Both flanks of a toy buggy get a thin skin below the waist, where the hand grips it; it mustn't feel cheap. One car takes two, so 120,000 a year.
Positions are y to the rear and z up from the floor under the car's middle, in mm.
- It lies flat on four bosses of the cage, held by 2 mm screws with heads 3.8 across, at −18.4/66.2, 22/66.2, −25.5/84.2 and 44.6/83.2.
- It should follow the cage. The waist bar runs from −20.5/87 down to −2.4/75 and up to 26.5/86.6; the sill bar lies at z 64.5 from y −21.8 to 24.5.
- Left and right flanks mirror each other.
- No sharp edges or corners: children handle it.

A flat sheet with plain holes can be turned over, so one blank serves both flanks and there is one tool. I take 0.6 mm aluminium 5052, quarter hard: it feels cool and solid in the hand, stays flat between four screws and doesn't rust where the paint gets scratched.

The outline is 85 mm long and runs along the waist bar with its dip, down past the sill bar and up again toward the rear. The holes are 2.3 mm, which leaves some play for the moulded bosses, with at least 1.5 mm of metal to the nearest edge.

The press pierces and blanks it in one stroke, so holes and outline always agree. Corners have a radius of 0.8 mm. Tumbling takes off the burr on both faces before painting, which matters here because either face may be the outer one.

The part in CadQuery (millimetres):

```python
"""Side panel, drawn lying flat: x is the car's y, y is the car's z, and z runs through the sheet."""

import cadquery as cq

CLEAR_D = 2.3
PANEL_T = 0.6
PANEL = [(-34.8, 86.8), (-22.6, 63.4), (25.6, 63.4), (50.2, 82.3), (50.4, 86.4), (24, 86.4), (-2.2, 74.8), (-19.6, 87)]
PANEL_SCREWS_LOW, PANEL_SCREWS_HIGH = [(-18.4, 66.2), (22, 66.2)], [(-25.5, 84.2), (44.6, 83.2)]

panel = (
    cq.Workplane("XY")
    .polyline(PANEL)
    .close()
    .extrude(PANEL_T)
    .edges("|Z")
    .fillet(0.8)
    .faces(">Z")
    .workplane(origin=(0, 0, 0))
    .pushPoints(PANEL_SCREWS_LOW + PANEL_SCREWS_HIGH)
    .hole(CLEAR_D)
)

result = panel
```
